Upper half of a toy car's gear case; 50,000 a year. Datum: centre shaft axis and mid-plane; x forward, y to the right, z up.

- Joint with the lower half: z = 8.2 ahead of x = 6.8, falling to z = 0 at x = 3.6. Tapping screws, 3 x 12 mm, rise at (23.3, ±16) and (-7.7, -10.3), through floors whose tops lie at z = 2.5 and z = -0.8.
- Centre shaft: steel hexagon bar, 3.35 mm over its corners, running out past the levers. Eyelets: 4.1 mm outside, flanges seated at y = ±11.5. Gears of 10.4 mm radius between y = -1 and 10.2.
- Cross pin: 3 x 28 mm at x = 10.1, z = 8.2. Gears of 10 mm radius within y = ±6.
- Motor on z = 8.2: 20 mm can with flats 15 mm apart top and bottom, x = 21.9 to 41.9. Its shaft end has a 6 mm boss; at the other end the edge is bevelled 0.8 mm and two 0.9 mm leads leave to the left.
- Frame above: deck underside z = 20, with a cross beam down to z = 17 from x = 0.5 to 2; rails at y = ±25. Fixing faces at (6.4, ±19), z = 18, and (34, -15), z = 10.2. A 5 mm post reaches z = 15.9 at x = 35.6.
- Levers with 5.8 mm bores swing on the shaft axis, y = ±15.3 to ±27, 50 N a side.
- Panel leads pass beside the right rail.

Everything that turns lies on the joint, so each seat is half a bore and the gears can be laid in from above. The case is moulded in ABS with walls of mostly 1.5 mm, and the stepped joint is also the mould's parting.

The tight place is over the cross pin. Gears of 10 mm radius reach z = 18.2 and the deck starts at 20. A local hump with a 1.2 mm wall tops out at 19.75, while the gear room's roof beside it stays at 15.5.

The motor sits in a barrel with 0.15 mm of play. Its flats stop it turning, and thin ribs steady it. A hole in the barrel's roof clears the frame's post.

Half-round stubs, 5.6 mm in diameter, run out to y = 27.4 for the levers. Under 50 N the two halves alone would bend to some 59 MPa, where ABS bears about 40; after 0.3 mm they rest on the steel shaft inside, which takes most of the rest. Two ears and a tail ear, each 2 mm thick, meet the frame's fixing faces. Bosses with pilot holes take the three screws from below. A skirt outside each wing gives the panel leads a ledge beside the rail.

The model, in CadQuery:

```python
"""Upper case. Here x runs to the rear, so the brief's x has the opposite sign; y and z are the brief's."""

from math import acos, atan2, cos, degrees, hypot, radians, sin, sqrt, tan
import cadquery as cq

DRAFT = 0.8
SLOPE = tan(radians(DRAFT))
PITCH, SPROCKET_TEETH = 7.6, 8
FRONT_LINKS = 30
FRONT_SPAN = (FRONT_LINKS - SPROCKET_TEETH) / 2 * PITCH
EYELET_D = 4.1
EYELET_L = 3.5
EYELET_LIP = 0.3
EYELET_SEAT = EYELET_D - 0.06  # a light fit that leaves the bore round; the eyelet's flange lies inside the case
WALL = 2
AXLE_DROP = 5
FRONT_DECK = 22
FRONT_REACH = sqrt(FRONT_SPAN**2 - (FRONT_DECK - AXLE_DROP) ** 2)
PEG_X = 75.5
PEG_Y = 19
POCKET_DEPTH = 2
PILOT, SCREW_HOLE, BOSS_D = 2.4, 3.2, 6
LEAD_D = 0.9
GEAR_SPAN = 13
MOTOR_Z = 8.2
PIN_X = -sqrt(GEAR_SPAN**2 - MOTOR_Z**2)
CASE_Y, CASE_R, CASE_TOP, CASE_WALL, KEEL_X = 15, 12.5, 15.5, 1.5, -18.5
WING_Y, WING_FROM, WING_TO, WING_BOTTOM = 23, -30.3, -11.5, -3
SEAM_FROM, SEAM_TO = -6.8, -3.6  # the seam steps down here, from the motor's axis to the centre shaft's
BARREL_WALL, MOTOR_PLAY, NOSE_TAPER, LEAD_ROOM, HUMP_R, HUMP_Y, BULKHEAD_Y = 1.2, 0.15, 0.5, 1.9, 11.55, 8, 9
CLAMP_RIB_Y, CLAMP_CRUSH = 4.5, 0.04  # the can is shut in with play all round; its flats key it, and four thin ribs give way to a large one
SEAT_Y = 11.5
TRUNNION_D = 5.6
TRUNNION_Y = 27.4
SHAFT_WAY = 3.7
CASE_SCREWS = [(-23.3, -16, 0.5), (-23.3, 16, 0.5), (7.7, -10.3, -2.8)]
WELL_FLOOR = 2
TAIL_X, TAIL_Y, EAR_T = -34, -15, 2
SKIRT_FROM, SKIRT_TO, SKIRT_DROP = -29.6, -21, 4
MOTOR_D = 20
MOTOR_FLATS = 15
MOTOR_L = 20
MOTOR_BOSS_D = 6
MOTOR_X = PIN_X - 11.8
MOTOR_BACK = MOTOR_X - MOTOR_L
PIN_D = 3
PIN_L = 28
EAR_X, EAR_Z = PEG_X - FRONT_REACH, FRONT_DECK - POCKET_DEPTH - WALL
HOLDER_X = 46.3
HOLDER_POST_D = 5


def polar(r, angle):
    return r * cos(radians(angle)), r * sin(radians(angle))


def outline(points):
    """A closed side view in x and z."""
    return cq.Workplane("XZ").polyline(points).close()


def sector(x, z, inner, outer, start, end):
    middle = (start + end) / 2
    return (
        cq.Workplane("XZ", origin=(x, 0, z))
        .moveTo(*polar(inner, start))
        .lineTo(*polar(outer, start))
        .threePointArc(polar(outer, middle), polar(outer, end))
        .lineTo(*polar(inner, end))
        .threePointArc(polar(inner, middle), polar(inner, start))
        .close()
    )


def wall_of(side_view, section):
    """A drafted wall: its side view in x and z, limited by its section in y and z."""
    limit = cq.Workplane("YZ").polyline(section).close().extrude(120, both=True)
    return side_view.extrude(60, both=True).intersect(limit)


def tapering(y0, y1, root, tip):
    """The section of a wall from y0 to y1 that thins by the draft from its root to its tip."""
    lean = abs(tip - root) * SLOPE
    return [(y0, root), (y1, root), (y1 - lean, tip), (y0 + lean, tip)]


def post(x, y, diameter, root, tip):
    """A round boss or core pin that has this diameter at its tip and grows toward its root."""
    height = abs(tip - root)
    cone = cq.Solid.makeCone(
        diameter / 2 + height * SLOPE, diameter / 2, height, cq.Vector(x, y, root), cq.Vector(0, 0, tip - root)
    )
    return cq.Workplane(obj=cone)


def block(x0, x1, y0, y1, root, tip):
    """A rectangular rib or pocket that has this size at its root and narrows toward its tip."""
    lean = abs(tip - root) * SLOPE
    length, width = abs(x1 - x0), abs(y1 - y0)
    return (
        cq.Workplane("XY", origin=((x0 + x1) / 2, (y0 + y1) / 2, root))
        .rect(length, width)
        .workplane(offset=tip - root)
        .rect(length - 2 * lean, width - 2 * lean)
        .loft(ruled=True)
    )


def rod(x, z, diameter, y0, y1):
    """A cylinder across the car."""
    return cq.Workplane("XZ", origin=(x, y1, z)).circle(diameter / 2).extrude(y1 - y0)


def pin(x, y, z, diameter, height):
    """An upright cylinder, centred on this point."""
    return cq.Workplane("XY", origin=(x, y, z)).circle(diameter / 2).extrude(height / 2, both=True)


def seam_side():
    """All that lies above the seam."""
    return outline(
        [(-90, MOTOR_Z), (SEAM_FROM, MOTOR_Z), (SEAM_TO, 0), (60, 0), (60, 60), (-90, 60)]
    ).extrude(60, both=True)


def sides(half_width):
    """The section of a box of the upper half, which is widest at the seam."""
    return tapering(-half_width, half_width, 0, 30)


def motor_section(x, more):
    """The motor's round can and its two flats, grown all round."""
    r, flat = MOTOR_D / 2 + more, MOTOR_FLATS / 2 + more
    y = sqrt(r**2 - flat**2)
    return (
        cq.Workplane("YZ", origin=(x, 0, MOTOR_Z))
        .moveTo(-y, -flat)
        .lineTo(y, -flat)
        .threePointArc((r, 0), (y, flat))
        .lineTo(-y, flat)
        .threePointArc((-r, 0), (-y, -flat))
        .close()
        .val()
    )


def ends(x0, x1, z0, z1):
    """The side view of a box that is longest at the height of the motor's axis."""
    up, down = (z1 - MOTOR_Z) * SLOPE, (MOTOR_Z - z0) * SLOPE
    return outline([(x0, MOTOR_Z), (x0 + down, z0), (x1 - down, z0), (x1, MOTOR_Z), (x1 - up, z1), (x0 + up, z1)])


def case_shell(depth):
    """Gear room with its round keel, wings, the hump over the round shaft's gears, and the motor's barrel with its bevelled nose:
    the outside at depth 0, the room within at depth 1."""
    less, thin = depth * CASE_WALL, depth * BARREL_WALL
    r, top, keel = CASE_R - less, CASE_TOP - less, (KEEL_X + 0.3 * less, WING_BOTTOM + less)
    tangent = degrees(atan2(keel[1], keel[0]) + acos(r / hypot(*keel)))
    room = (
        cq.Workplane("XZ")
        .moveTo(*polar(r, tangent))
        .threePointArc(polar(r, tangent / 2), (r, 0))
        .lineTo(r - 0.15, top - 5)
        .lineTo(r - 1.8, top - 3)
        .lineTo(SEAM_TO, top)
        .lineTo(keel[0], top)
        .lineTo(*keel)
        .close()
    )
    more, bevel = MOTOR_PLAY + BARREL_WALL - thin, MOTOR_BACK + depth * NOSE_TAPER
    nose, face = MOTOR_BACK - LEAD_ROOM - BARREL_WALL + thin, MOTOR_X + 2 * MOTOR_PLAY + CASE_WALL - less
    sections = [motor_section(x, grown) for x, grown in ((nose, more - bevel + nose), (bevel, more), (face, more))]
    barrel = cq.Workplane(obj=cq.Solid.makeLoft(sections, True)).intersect(
        ends(nose, face, -CASE_R, 2 * CASE_R).extrude(CASE_Y, both=True)
    )
    return (
        wall_of(room, sides(CASE_Y - less))
        .union(wall_of(ends(WING_FROM + less, WING_TO - less, WING_BOTTOM + less, top), sides(WING_Y - less)))
        .union(barrel)
        .union(wall_of(sector(PIN_X, MOTOR_Z, 1, HUMP_R - thin, 10, 170), sides(HUMP_Y - thin)))
    )


def case_half():
    """Shell, shaft seats, the bulkhead for the motor's boss, the ribs that steady its can, trunnions and tail ear."""
    far, flat = 20, MOTOR_Z + MOTOR_FLATS / 2
    room = case_shell(1)
    for side in (-1, 1):
        for x0, x1, seam in ((WING_TO - CASE_WALL - 0.6, SEAM_FROM, MOTOR_Z), (SEAM_TO, 5, 0)):
            room = room.cut(block(x0, x1, side * (SEAT_Y - abs(far - seam) * SLOPE), side * (CASE_Y + 1), far, seam))
    lean = abs(far - MOTOR_Z) * SLOPE
    room = room.cut(
        block(MOTOR_X + MOTOR_PLAY - lean, MOTOR_X + CASE_WALL - 0.1 + lean, -BULKHEAD_Y, BULKHEAD_Y, far, MOTOR_Z)
    )
    for y in (-CLAMP_RIB_Y, CLAMP_RIB_Y):
        room = room.cut(block(MOTOR_BACK + 3, WING_FROM - 1, y - 0.4, y + 0.4, flat + 1, flat - CLAMP_CRUSH))

    tail_ear = (
        cq.Workplane("XY", origin=(TAIL_X + 1, TAIL_Y + 1, MOTOR_Z))
        .rect(BOSS_D + 3, BOSS_D + 3)
        .extrude(EAR_T)
        .edges("|Z")
        .fillet(3)
    )
    half = (
        case_shell(0)
        .union(rod(0, 0, TRUNNION_D, -TRUNNION_Y, TRUNNION_Y))
        .union(tail_ear)
        .cut(room)
        .intersect(seam_side())
        .cut(rod(0, 0, SHAFT_WAY, -TRUNNION_Y, TRUNNION_Y))
        .cut(rod(0, 0, EYELET_SEAT, EYELET_LIP - EYELET_L - SEAT_Y, SEAT_Y + EYELET_L - EYELET_LIP))
        .cut(rod(PIN_X, MOTOR_Z, PIN_D + 0.04, -PIN_L / 2 - 0.05, PIN_L / 2 + 0.05))
    )
    motor_boss = (
        cq.Workplane("YZ", origin=(MOTOR_X + 1, 0, MOTOR_Z)).circle(MOTOR_BOSS_D / 2 + 0.03).extrude(1.5, both=True)
    )
    # The motor's two leads leave side by side through this notch, which pinches them; its tags stay inside
    notch = cq.Workplane("XY", origin=(MOTOR_BACK - LEAD_ROOM / 2, -MOTOR_D / 2, MOTOR_Z)).box(
        2 * LEAD_D, 6, LEAD_D - 0.1
    )
    return half.cut(motor_boss).cut(notch).cut(pin(TAIL_X, TAIL_Y, MOTOR_Z, SCREW_HOLE, 2 * EAR_T))


roof, ear_under = CASE_TOP - CASE_WALL, EAR_Z - EAR_T
case = case_half()
for x, y, head in CASE_SCREWS:
    top, foot = roof + 0.3 if x < 0 else roof - 1.6, head + WELL_FLOOR
    case = case.union(post(x, y, BOSS_D - 0.3, top, foot))
    if x > 0:
        case = case.union(block(x - 1.5, x + 1.5, y, 1 - CASE_Y, top - 0.2, 0))
        case = case.union(block(x, CASE_R - 1.2, y - 1.5, y + 1.5, top - 1.2, 0))
    case = case.cut(post(x, y, PILOT - 0.15, foot, top - 1))

ear = wall_of(
    outline([(EAR_X - 3.9, 0), (EAR_X + 3, 0), (EAR_X + 2.75, EAR_Z), (EAR_X - 3.65, EAR_Z)]),
    [
        (CASE_Y - 0.8, 0),
        (CASE_Y, 0),
        (CASE_Y + 0.2, ear_under),
        (PEG_Y + 3.3, ear_under),
        (PEG_Y + 3.25, EAR_Z),
        (CASE_Y - 1.7, EAR_Z),
        (CASE_Y - 1.8, roof + 0.5),
        (CASE_Y - 0.8, roof + 0.5),
    ],
).intersect(seam_side())
drop, ledge = MOTOR_Z - SKIRT_DROP, MOTOR_Z + 2.3
skirt = wall_of(
    ends(SKIRT_FROM, SKIRT_TO, drop, ledge),
    [
        (WING_Y - 1, MOTOR_Z),
        (WING_Y + 0.05, MOTOR_Z),
        (WING_Y + 0.15, drop),
        (WING_Y + 1.15, drop),
        (WING_Y + 1.25, MOTOR_Z),
        (WING_Y + 1.2, ledge),
        (WING_Y - 1, ledge),
    ],
)
for feature in (ear, skirt):
    case = case.union(feature).union(feature.mirror("XZ"))

for side in (-1, 1):
    case = case.cut(pin(EAR_X, side * PEG_Y, EAR_Z, SCREW_HOLE, 2 * EAR_T))
case = case.cut(pin(HOLDER_X - FRONT_REACH, 0, MOTOR_Z + MOTOR_FLATS / 2, HOLDER_POST_D + 0.4, 4))

result = case
```
